Two pilot hoses connect to the valve through this piece, so that a different hose thread never touches the main housing. Quantity: 300 a year.

It sits on a milled pad, 110 mm long, reaching 44 mm in front of the datum and 40 mm behind it. The datum is the middle of the pilot holes: two 9 mm holes in the pad, 15 mm either side along the length. Four 1/4-20 holes with 13 mm of full thread lie on a 58 × 43 mm rectangle round the same point. A plug 18 mm in front of it is sunk below the pad.

The hoses come from above with 9/16-18 fittings to SAE J1926-1, up to 25 mm across. Either line, or both, may carry 210 bar. Oil spray and dust settle on top.

At this volume a plain block needs no pattern, so I mill it from C45 flat bar, 92 × 64 × 27 mm, in two set-ups, and paint the outside.

The height follows from the ports. Each is drilled 19 mm deep for its thread, and each seal recess below takes 2 mm, which leaves just over 5 mm between the drill's point and the recess. A 9 mm hole joins the two. With the ports 30 mm apart, 25 mm fittings have 5 mm between them.

An O-ring 2.62 mm thick in each 17.45 mm recess is squeezed by 24 %. At 210 bar each recess lifts with 239 × 21 = 5.0 kN, so both together load each of the four screws with 2.5 kN. Counterbores 6.5 mm deep sink the screw heads, out of the way of spanners. Screws 31.75 mm long then reach 11.25 mm into the pad, 1.8 diameters.

The model, in CadQuery:

```python
"""Top cover."""

import math
import cadquery as cq

INCH = 25.4
# d, pitch, drill, full, drilled, mouth, seat
SAE6 = (14.29, INCH / 18, 12.9, 12.7, 19, 15.7, 2.5)  # SAE J1926-1 port, 9/16-18 UNF
SEAT_ANGLE, TAP_LEAD = 12, 2.5  # the ports' sealing cone; the pitches that a tap runs on past the full thread
TOP_RING_RECESS, TOP_RING_DEPTH = 17.45, 2
PILOT_X = 15
PILOT_D = 9
LID_L, LID_W, LID_T, LID_R, LID_EDGE = 92, 64, 27, 2, 0.5
LID_BOLTS, LID_HOLE, LID_CBORE, LID_CBORE_DEPTH = (58, 43), 7, 11, 6.5
PILOTS = [(-PILOT_X, 0), (PILOT_X, 0)]


def corners(length, width):
    return [(i * length / 2, j * width / 2) for i, j in ((-1, -1), (1, -1), (1, 1), (-1, 1))]


def point(diameter):
    """The length of a carbide drill's point."""
    return diameter / 2 / math.tan(math.radians(70))


def rise(length, angle):
    """How far a taper rises over its length."""
    return length * math.tan(math.radians(angle))


def tap_depth(full, pitch):
    return full + TAP_LEAD * pitch


def tapped(d, pitch, drill, full, drilled, mouth, seat):
    """The room of a tapped hole below z = 0, with its chamfer and a port's sealing cone."""
    r, deep = d / 2, tap_depth(full, pitch)
    foot = mouth / 2 - rise(seat, SEAT_ANGLE)
    return (
        cq.Workplane("XZ")
        .polyline([(0, 0), (0, -drilled - point(drill)), (drill / 2, -drilled), (drill / 2, -deep),
                   (r, -deep), (r, r - foot - seat), (foot, -seat), (mouth / 2, 0)])
        .close()
        .revolve(360, (0, 0), (0, 1))
    )


lid = (
    cq.Workplane("XY")
    .box(LID_L, LID_W, LID_T, centered=(True, True, False))
    .edges("|Z").fillet(LID_R)
    .faces("|Z").edges().chamfer(LID_EDGE)
    .faces(">Z").workplane(origin=(0, 0, LID_T))
    .pushPoints(corners(*LID_BOLTS)).cboreHole(LID_HOLE, LID_CBORE, LID_CBORE_DEPTH)
    .pushPoints(PILOTS).hole(PILOT_D)
    .faces("<Z").workplane(origin=(0, 0, 0))
    .pushPoints(PILOTS).circle(TOP_RING_RECESS / 2).cutBlind(-TOP_RING_DEPTH)
)
port = tapped(*SAE6)
for x, y in PILOTS:
    lid = lid.cut(port.translate((x, y, LID_T)))

result = lid
```
